Each delivery robot carries the name of the hotel that leases it, on the black panel below its door. We need the blank that the hotel's printer fills.

- The panel is glossy PC-ABS, an upright cylinder of 203.6 mm radius, convex.
- The blank's centre lies on the panel's middle line, 89 mm below its straight top edge. All other edges are farther off.
- The door slides behind the panel, so nothing may pierce it.
- Cleaners wipe the panel daily, and edges must not lift or catch a cloth.
- It must read clearly against black from a few steps away.
- Hotels change, so a new blank must go on without touching the robot's covers.
- Yearly need: 1,000.

With no holes allowed, the badge is a self-adhesive film. White PET, 0.3 mm thick, gives the contrast, takes print and stands wiping.

It has to follow the panel's curve without pulling itself off. Bent to a radius of 203.6 mm, the film's faces stretch by only 0.15/203.6, or 0.07 percent, so it lies down with little spring. A thick plate would need forming first.

The shape is a disc of 112 mm, which has no corners to lift. It leaves 33 mm to the panel's top edge. Across its width the panel falls back by 8 mm, little enough for lettering to read from in front.

The disc is cut flat from a file, so no die has to be paid for.

The model, in build123d:

```python
"""Badge. The blank round label, as it lies on the black panel.
The z axis is the axis of the panel's cylinder, z = 0 is the floor, and the panel faces -y. Its straight top edge lies at z = 630."""

from math import sin
from build123d import *

BOTH = (-1, 1)
FRONT, BACK = BOTH
LEDGE_R = 201
PANEL_T = 2.5
TAPE = 0.1
BADGE_D, BADGE_Z, BADGE_T, BADGE_R = 112, 541, 0.3, LEDGE_R + TAPE + PANEL_T + 0.02


def facing(side, y=0):
    """The plane at y, as seen from that side: its normal points out of the front or the back, its second axis up."""
    return Plane((0, y, 0), (-side, 0, 0), (0, side, 0))


def drum(r, z0=300, z1=1000):
    return Solid.make_cylinder(r, z1 - z0, Plane((0, 0, z0), (0, 1, 0), (0, 0, 1)))


r = BADGE_R
with BuildPart() as p:
    with BuildSketch(facing(FRONT, -150)):
        with BuildLine():
            flat = [Vector(BADGE_D / 2, 0).rotate(Axis.Z, a) for a in range(0, 360, 15)]
            Spline(*[(r * sin(v.X / r), BADGE_Z + v.Y) for v in flat], periodic=True)
        make_face()
    extrude(amount=70)
    add(drum(r + BADGE_T) - drum(r), mode=Mode.INTERSECT)

result = p.part
```
